At each end of a magnet rotor that runs at 3,000 rpm, something must hold balancing putty and carry the edge of a glass band wound over the magnets at a diameter of 78 mm. The shaft's steel seat is 36.06 mm across and runs on for 5 mm past the magnet core, with the last 2 mm undercut at one end of the rotor; the magnets end 0.3 mm from this part and lie between 34.55 and 39 mm from the axis. The rotor may warm by 100 K, the part must stay tight on the shaft without a key, and 6,000 are needed a year.

With magnets only 0.3 mm away, a steel ring would lead part of their flux past the air gap. Aluminium does not, and is light and easily turned from tube.

It does grow more than the steel shaft, by about 0.04 mm on 36 mm at 100 K. The bore is therefore 35.97 mm, which is 0.09 mm tight when cold and still 0.05 mm when hot. A chamfer at one end helps to press it on.

The ring fills the 5 mm of seat. Its outside is 77.9 mm, just below the band, with a chamfered outer edge. Twelve 5 mm holes on a 64 mm circle take the putty: there is a place every 30 degrees, and each hole is closed all round, so that the putty cannot fly outward.

The part in FreeCAD (millimetres):

```python
"""Balance ring. Its holes take the balancing putty"""

import math
import FreeCAD as App
import Part
from FreeCAD import Vector

LEAD_IN = 0.5  # chamfer at one end of the bore
SEAT_D = 36
CORE_D = 69
MAGNET_T = 4.5
GLUE_GAP = 0.05
ROTOR_D = CORE_D + 2 * MAGNET_T
RING_T, BALANCE_HOLES, BALANCE_HOLE_D, BALANCE_PCD = 5, 12, 5, 64
RING_BORE_D = SEAT_D - 0.03  # 0.09 tight, of which 0.05 is left when the rotor is hot


def turned(point, angle):
    """The point turned about the axis."""
    c, s = math.cos(math.radians(angle)), math.sin(math.radians(angle))
    return (point[0] * c - point[1] * s, point[0] * s + point[1] * c)


def polar(radius, angles):
    return [turned((radius, 0), a) for a in angles]


def half_section(points):
    """A section to revolve, from (diameter, z)."""
    corners = [Vector(d / 2, 0, z) for d, z in points]
    return Part.Face(Part.makePolygon(corners + corners[:1]))


def spin(points):
    return half_section(points).revolve(Vector(0, 0, 0), Vector(0, 0, 1), 360)


RING_BORE = [(SEAT_D + 2 * LEAD_IN, RING_T), (RING_BORE_D, RING_T - LEAD_IN), (RING_BORE_D, 0)]
RING_RIM = [(ROTOR_D - 1, RING_T), (ROTOR_D - 2 * GLUE_GAP, RING_T - 0.5), (ROTOR_D - 2 * GLUE_GAP, 0)]
BALANCE_AT = polar(BALANCE_PCD / 2, range(0, 360, 360 // BALANCE_HOLES))

ring = spin([*RING_RIM, *RING_BORE[::-1]])
holes = [Part.makeCylinder(BALANCE_HOLE_D / 2, RING_T, Vector(x, y, 0)) for x, y in BALANCE_AT]

result = ring.cut(Part.makeCompound(holes))
Part.show(result)
```
